This cover closes the electronics end of a robot's slew joint, and is taken off for service. Zero is the housing's rim face. The housing is Ø200 mm outside. Its rim stands up as a Ø193.9 spigot, 3 mm above a ledge, and holds a 1.5 mm O-ring in a face groove from Ø187 to Ø191. Four M4 threads, 10 deep, lie at 88 mm radius, at 30, 150, 210 and 330° from the joint's neck. Use our M4 × 16 sealing screws, which have Ø7 heads with an O-ring beneath. Everything inside ends at least 7 mm below the rim, and nothing limits the height outside. The drive board warms the air inside, and the hall is dusty. There is no load beyond knocks. 300 a year.

Dust sealing and heat set the form. At 300 a year a sand casting in A356 gives bosses, wall and ribs at once, for the price of a pattern; only the seat and the screw holes are machined.

The seat is a flat ring from about Ø184 to Ø194, so it covers the whole O-ring groove. Outside it a lip with a Ø194 bore centres on the spigot. The lip is 2.8 mm deep against the 3 mm ledge, so the seat closes before the lip touches.

Each screw passes a boss that runs into the wall. The head bears 8 mm above the seat, which leaves 8 mm of the M4 × 16 in the thread. Bosses taper 1.5° for the pattern. The cover is 33 high with a 5 mm roof. Six grooves, 1.8 deep, form low ribs and leave 3.2 mm under them. They add only some 1,600 mm² to an outside of about 51,000, or 3%, so nearly all the heat leaves as it would through a plain cover.

The model, in build123d:

```python
"""Base cover."""

import functools
import math
from dataclasses import dataclass, replace
from build123d import *

FIT = 0.05  # comes off a spigot in a turned seat
PILOT_PLAY = 0.1  # comes off a spigot in a large or milled seat
STOCK = 2.5  # left on the castings' machined faces
CLEAR = {3: 3.4, 4: 4.5, 5: 5.5, 6: 6.6, 8: 9, 10: 11, 12: 13.5}
COUNTERBORE = {3: 6.2, 4: 7.6, 5: 9.5, 6: 11, 10: 17.5}


@dataclass(frozen=True)
class Tail:
    """What lies behind a joint's gear: motor, rear bearing, brake, encoders, board carrier, board and cover seat"""

    name: str
    screw: int
    stator: float
    air_gap: float  # the stator's bore
    drum: float  # the rotor's bore
    winding: float  # overhang of the end windings
    collar: float  # from the gear's input end to the stack
    case: float  # motor case, outside
    case_bore: float  # round the rear windings
    case_flange: float
    journal: float  # rear bearing, bore
    race: float  # rear bearing, outside
    shaft_bore: float
    flats: float  # across the flats that drive the brake
    tube: float  # wire tube, at its two seats
    tube_body: float
    tube_collar: float  # its shoulder on the output flange
    tube_bore: float
    tube_race: float  # its bearing, outside
    brake: float
    brake_length: float
    brake_pcd: float
    brake_screw: float  # length
    ring: float  # encoder rings
    post_pcd: float
    carrier_bore: float
    carrier_screw: float  # length
    channel: float  # between the carrier's four lands
    pad: tuple  # gap pad under the power stage: length, width, from the axis
    top_post: float  # board to cable plate
    board: float
    wire: float  # harness wires
    phase: float  # motor wires
    notch: float  # their way out of the motor case
    terminal: tuple  # the 48 V screw terminals: from the axis, and to each side
    bus_plug: float  # from these to the two plugs of the control cable
    phase_terminal: tuple  # the motor's screw terminals: pitch, and from the axis
    lug: float  # the wires lie so far above the board
    lead_plug: float  # from the axis to the plugs of brake, thermistor and encoders
    way: float  # from the axis to the cable way round the board
    wall: float  # of the cast housing
    bulkhead: float
    taper: float  # length of the housing's cone
    rebate: float  # under the cover's lip
    rim: float
    boss: float
    boss_in: float  # cover screws from the outside
    cover: float  # height
    cover_floor: float  # under the cover's screw heads
    disc: float  # output flange
    hub: float  # its thickness round the wire tube
    skirt: float
    seal: float  # width
    socket: float  # how deep the output flange enters the next link
    socket_wall: float
    lock_at: float  # radial screws from that link's face
    lock_screw: int
    lock_length: float
    shear: tuple  # radial coiled spring pins between those screws: diameter, length
    pin: tuple  # the dowels that clock gear, motor case and output: diameter, length

    kind = property(lambda t: t.name.capitalize())
    play = property(lambda t: PILOT_PLAY if t is LARGE else FIT)  # of the rear flange's spigots
    carrier_room = property(lambda t: t.brake_length + 2 * (RING_WIDTH + 2))
    carrier = property(lambda t: t.carrier_room + CARRIER_FLOOR + LAND)
    rear_bearing = property(lambda t: (t.journal, t.race, BEARING_WIDTH))
    tube_bearing = property(lambda t: (t.tube, t.tube_race, TUBE_BEARING))


LARGE = Tail("large", 4, stator=115, air_gap=87, drum=72, winding=6.5, collar=8, case=132, case_bore=110, case_flange=6,
             journal=40, race=52, shaft_bore=34, flats=37.5, tube=30, tube_body=32, tube_collar=32, tube_bore=26, tube_race=37,
             brake=104, brake_length=22, brake_pcd=94, brake_screw=30, ring=60, post_pcd=121, carrier_bore=113, carrier_screw=45, channel=73, pad=(70, 26, 34),
             top_post=18, board=140, wire=5, phase=5, notch=20, terminal=(42, 7.5), bus_plug=14, phase_terminal=(24, 52), lug=12, lead_plug=55, way=81,
             wall=6, bulkhead=16, taper=44, rebate=3, rim=9, boss=14, boss_in=12, cover=33, cover_floor=8,
             disc=9, hub=9, skirt=8, seal=6, socket=22, socket_wall=12, lock_at=12, lock_screw=6, lock_length=25, shear=(8, 24), pin=(6, 20))
SMALL = Tail("small", 3, stator=64, air_gap=46, drum=36, winding=4.5, collar=6, case=78, case_bore=60, case_flange=4,
             journal=20, race=32, shaft_bore=17, flats=18.7, tube=15, tube_body=16, tube_collar=20, tube_bore=12, tube_race=21,
             brake=58, brake_length=16, brake_pcd=50, brake_screw=25, ring=34, post_pcd=69, carrier_bore=62, carrier_screw=40, channel=40, pad=(38, 14, 18),
             top_post=12, board=84, wire=3.3, phase=2.4, notch=10, terminal=(24, 5.5), bus_plug=10, phase_terminal=(12.8, 31.5), lug=9, lead_plug=31, way=47,
             wall=5, bulkhead=9, taper=26, rebate=2, rim=7, boss=10, boss_in=9, cover=25, cover_floor=6,
             disc=5, hub=11, skirt=6, seal=4, socket=14, socket_wall=7, lock_at=7, lock_screw=4, lock_length=12, shear=(4, 12), pin=(3, 12))
BEARING_WIDTH = 7
TUBE_BEARING = 4
REAR_PLATE = 8
RING_WIDTH = 6
CARRIER_FLOOR = 5
LAND = 3
COVER_LIP = 3
COVER_SCREWS = (30, 150, 210, 330)  # degrees from the neck


@dataclass(frozen=True)
class Gear:
    """A hollow reducer with its output bearing, and the barrel round it. z = 0 is its flange's seat, +z the output"""

    size: int
    tail: Tail
    ratio: int
    flange: float
    flange_thick: float
    pcd: float
    count: int
    screw: int
    screw_length: float
    body: float  # in front of the flange
    spigot: float  # behind it
    depth: float
    out: float  # output face, level with the housing's mouth
    input_end: float
    bore: float
    shaft: float
    out_d: float
    out_pcd: float
    out_count: int
    out_screw: int
    out_length: float
    in_d: float
    in_pcd: float
    in_length: float  # rotor shaft screws
    stack: float  # the motor's laminations
    pilot: float  # motor case in the housing
    runner: float  # output flange, where the seal runs
    radius: float  # barrel
    mouth: float  # barrel's radius at its mouth
    brake: str
    in_sink: float = 0  # counterbores for the rotor shaft screws
    shares: int = 0  # the size whose motor and seal it takes

    motor = property(lambda g: g.shares or g.size)
    seat = property(lambda g: -g.tail.case_flange)
    stack_top = property(lambda g: g.input_end - g.tail.collar)
    stack_end = property(lambda g: g.stack_top - g.stack)
    drum_end = property(lambda g: g.stack_end - 1)
    screw_seat = property(lambda g: g.drum_end + g.in_sink)
    case_end = property(lambda g: g.stack_end - g.tail.winding - 6.5)
    plate_back = property(lambda g: g.case_end - REAR_PLATE)
    brake_back = property(lambda g: g.plate_back - g.tail.brake_length)
    shaft_end = property(lambda g: g.brake_back - 1 - RING_WIDTH)
    ring_at = property(lambda g: g.shaft_end - 2)
    board_at = property(lambda g: g.plate_back - g.tail.carrier)
    tube_top = property(lambda g: g.out + g.tail.hub - 2)
    tube_end = property(lambda g: g.board_at + LAND - 0.5)
    tube_length = property(lambda g: g.tube_top - g.tube_end)
    flange_pin = property(lambda g: polar(g.pcd / 2, [180 / g.count]))
    out_pin = property(lambda g: polar(g.out_pcd / 2, [180 / g.out_count]))
    lip_bore = property(lambda g: g.flange + 1)
    seal_bore = property(lambda g: g.flange + 3)


G40 = Gear(40, LARGE, 160, flange=175, flange_thick=14, pcd=158, count=12, screw=6, screw_length=35, body=140, spigot=140, depth=40, out=30, input_end=-48, bore=46, shaft=55,
           out_d=118, out_pcd=88, out_count=12, out_screw=8, out_length=20, in_d=64, in_pcd=55, in_length=40, stack=25, pilot=146, runner=156, radius=100, mouth=92.5, brake="Light")
G170 = replace(G40, size=170, shares=G40.size, ratio=125, flange_thick=34, screw_length=55, out=50, out_pcd=96, out_screw=10, out_length=25)
COVER_EDGE = {LARGE: 8, SMALL: 5}
COVER_RIBS = {LARGE: (5, 1.8, 3, 11), SMALL: (3, 1, 6, 5)}  # groove's diameter and depth, first groove from the axis, pitch
RIB_COUNT = 6
LOW = (Align.CENTER, Align.CENTER, Align.MIN)
HIGH = (Align.CENTER, Align.CENTER, Align.MAX)


def polar(radius, angles):
    return [(radius * math.cos(math.radians(a)), radius * math.sin(math.radians(a))) for a in angles]


def outline(points, plane=Plane.XZ):
    """A closed sketch through (u, v) or (u, v, corner radius)."""
    with BuildSketch() as flat:
        with BuildLine():
            Polyline(*[p[:2] for p in points], close=True)
        make_face()
        for u, v, radius in (p for p in points if len(p) > 2):
            fillet(flat.vertices().sort_by_distance((u, v, 0))[0], radius)
    return plane * flat.sketch


def at_height(points, z):
    return [Pos(x, y, z) for x, y in points]


def cover_screws(g):
    return polar(g.radius - g.tail.boss_in, COVER_SCREWS)


def dome(radius, low, length, waist, high, edge):
    """Round from low to the seat, oval or round at high, with a rounded top edge."""
    with BuildPart() as solid:
        if waist < length:
            with BuildSketch(Plane.XY.offset(low)):
                Circle(radius)
            with BuildSketch():
                Circle(radius + (radius - length) * low / (high - low))
            with BuildSketch(Plane.XY.offset(high)):
                Ellipse(length, waist)
            loft(ruled=True)
        else:
            revolve(outline([(0, low), (radius, low), (length, high), (0, high)]))
        fillet(solid.edges().group_by(Axis.Z)[-1], edge)
    return solid.part


def rib_lines(t):
    return [COVER_RIBS[t][2] + k * COVER_RIBS[t][3] for k in range(RIB_COUNT)]


COVER_STOCK = -COVER_LIP - STOCK  # a cover's lip as cast


@functools.cache
def cover_skin(g, waist):
    t, top = g.tail, g.radius - 1
    groove, deep = COVER_RIBS[t][:2]
    with BuildPart() as skin:
        add(dome(g.radius, COVER_STOCK, top, waist or top, t.cover, COVER_EDGE[t]))
        with Locations(*[(x, 0, t.cover + groove / 2 - deep) for x in rib_lines(t)]):  # the grooves between the ribs
            Cylinder(groove / 2, 2 * g.radius, rotation=(90, 0, 0), mode=Mode.SUBTRACT)
    return skin.part


@functools.cache
def cover_room(g, waist):
    """Its four screw bosses run into the wall"""
    t, low = g.tail, COVER_STOCK - 1
    with BuildPart() as room:
        add(dome(g.radius - t.rim + 1.5, low, g.radius - t.rim, (waist or g.radius - 1) - t.rim + 1, t.cover - t.wall + 1, COVER_EDGE[t] - 2))
        for angle in COVER_SCREWS:
            with BuildSketch(Plane.XY.offset(low)):
                with Locations(*polar(g.radius - t.boss_in + 5, [angle])):
                    SlotCenterToCenter(10, t.boss - 2, rotation=angle)
            extrude(amount=t.cover - low, taper=-1.5, mode=Mode.SUBTRACT)
    return room.part


g = G170
waist = 0

t = g.tail
with BuildPart() as cover:
    add(cover_skin(g, waist))
    add(cover_room(g, waist), mode=Mode.SUBTRACT)
    with Locations((0, 0, -COVER_LIP + 0.2)):
        Cylinder(g.radius + 1, 2 * STOCK, align=HIGH, mode=Mode.SUBTRACT)
    Cylinder(g.radius - t.rebate, 2 * COVER_LIP, align=HIGH, mode=Mode.SUBTRACT)
    with Locations(*at_height(cover_screws(g), t.cover_floor)):
        Cylinder(COUNTERBORE[t.screw] / 2, t.cover, align=LOW, mode=Mode.SUBTRACT)
        Cylinder(CLEAR[t.screw] / 2, t.cover, align=HIGH, mode=Mode.SUBTRACT)

result = cover.part
```
